- Ties the front and back shells of a robot trolley's head together under the seam on its crown, so that the seam stays even under a 50 N push.
- Datum: the rim plane of the front shell, at the top of its arc.
- Front shell: ABS, inside radius 227 mm across, dropping 3.2° toward the face. The part stays in it for good, with nothing showing outside, and must find its own depth.
- Back shell: starts 1 mm behind the rim. Its inside is 166 mm in radius in side view, about an axis 6 mm ahead of the rim plane.
- Three M4 screws come through the back shell about 11 mm behind the rim, at the middle and 18° to each side. They are undone for service.
- Only 200 a year, so no tool of its own.

Two differently curved seats meet in this small part, with a step between them. Milling would need several set-ups, and a mould can't pay at 200 a year. So it is printed, in ABS, which takes the same cement as the shell.

It spans 44° of the crown, about 170 mm, which leaves 4° beyond the outer screws. The front 18 mm follows the front shell's slope, with 0.1 mm for cement. The rear 21 mm follows the back shell.

A rib 0.6 mm high stands between them. It stops against the front shell's rim and sets the depth.

The body is 9 mm thick at the rim, and about 8 mm remains at the screws, enough for M4 inserts 6 mm long. 50 N at the end of the 21 mm lap makes 1 N·m, or about 0.5 MPa, so printed layers hold.

CAD program (FreeCAD, mm):

```python
"""Crown tongue. Bonded inside the front shell (the visor) with its rib against the rim; the back shell (the head back) laps over it up to the rib, and is screwed to it.

The origin lies in the rim plane on the axis of the crown's arc, 227 mm below the datum at the arc's top; y points up to the crown, z toward the face.
"""

import math
import FreeCAD as App
import Part
from FreeCAD import Vector

WALL = 3  # the shells' mean wall
SEAM = 0.1  # bond line between shells
PANEL_GAP = 1  # between shells that are screwed on one by one: the scatter of two formed rims
VISOR_DEEP = 161
FACE_TOP = 160
BROW_R = 230
BROW_DRAFT = 3.2
BACK_AXIS = 6  # the head back's axis lies this far inside the visor, for draft
TONGUE_ARC, TONGUE_T, TONGUE_BOND, TONGUE_LAP, TONGUE_RIB = 44, 9, 18, 21, 0.6  # under the crown's seam
TONGUE_SCREW_WAYS, TONGUE_SCREW_LEAN = (-18, 0, 18), 6
INSERTS = {4: (5, 6), 5: (6, 10)}

X_AXIS, Z_AXIS = Vector(1, 0, 0), Vector(0, 0, 1)


def tan(degrees):
    return math.tan(math.radians(degrees))


HEAD_CROWN = FACE_TOP + VISOR_DEEP * tan(BROW_DRAFT)
TONGUE_SCREWS = [
    App.Placement(Vector(0, 0, 0), App.Rotation(Z_AXIS, a))
    * App.Placement(Vector(0, BROW_R - HEAD_CROWN, BACK_AXIS), App.Rotation(X_AXIS, -90 - TONGUE_SCREW_LEAN))
    * App.Placement(Vector(0, 0, HEAD_CROWN - WALL), App.Rotation())
    for a in TONGUE_SCREW_WAYS
]

crown, dome = BROW_R - WALL, HEAD_CROWN - WALL - SEAM / 2
foot, middle, end = [
    Vector(BROW_R - HEAD_CROWN + math.sqrt(dome**2 - (BACK_AXIS + back) ** 2), 0, -back)
    for back in (PANEL_GAP, (PANEL_GAP + TONGUE_LAP) / 2, TONGUE_LAP)
]
outline = Part.makePolygon([
    end,
    Vector(crown - TONGUE_T, 0, -TONGUE_LAP),
    Vector(crown - TONGUE_T, 0, TONGUE_BOND),
    Vector(crown - SEAM - TONGUE_BOND * tan(BROW_DRAFT), 0, TONGUE_BOND),
    Vector(crown - SEAM, 0, 0),
    Vector(crown + TONGUE_RIB, 0, 0),
    Vector(crown + TONGUE_RIB, 0, -0.4 * PANEL_GAP),
    foot,
])
profile = Part.Face(Part.Wire(outline.Edges + [Part.Arc(foot, middle, end).toShape()]))
profile.rotate(Vector(0, 0, 0), Z_AXIS, 90 - TONGUE_ARC / 2)
tongue = profile.revolve(Vector(0, 0, 0), Z_AXIS, TONGUE_ARC)

hole = Part.makeCylinder(INSERTS[4][0] / 2, 3 * TONGUE_T, Vector(0, 0, -1.5 * TONGUE_T))
for screw in TONGUE_SCREWS:
    tongue = tongue.cut(hole.transformed(screw.toMatrix()))

result = tongue
Part.show(result)
```
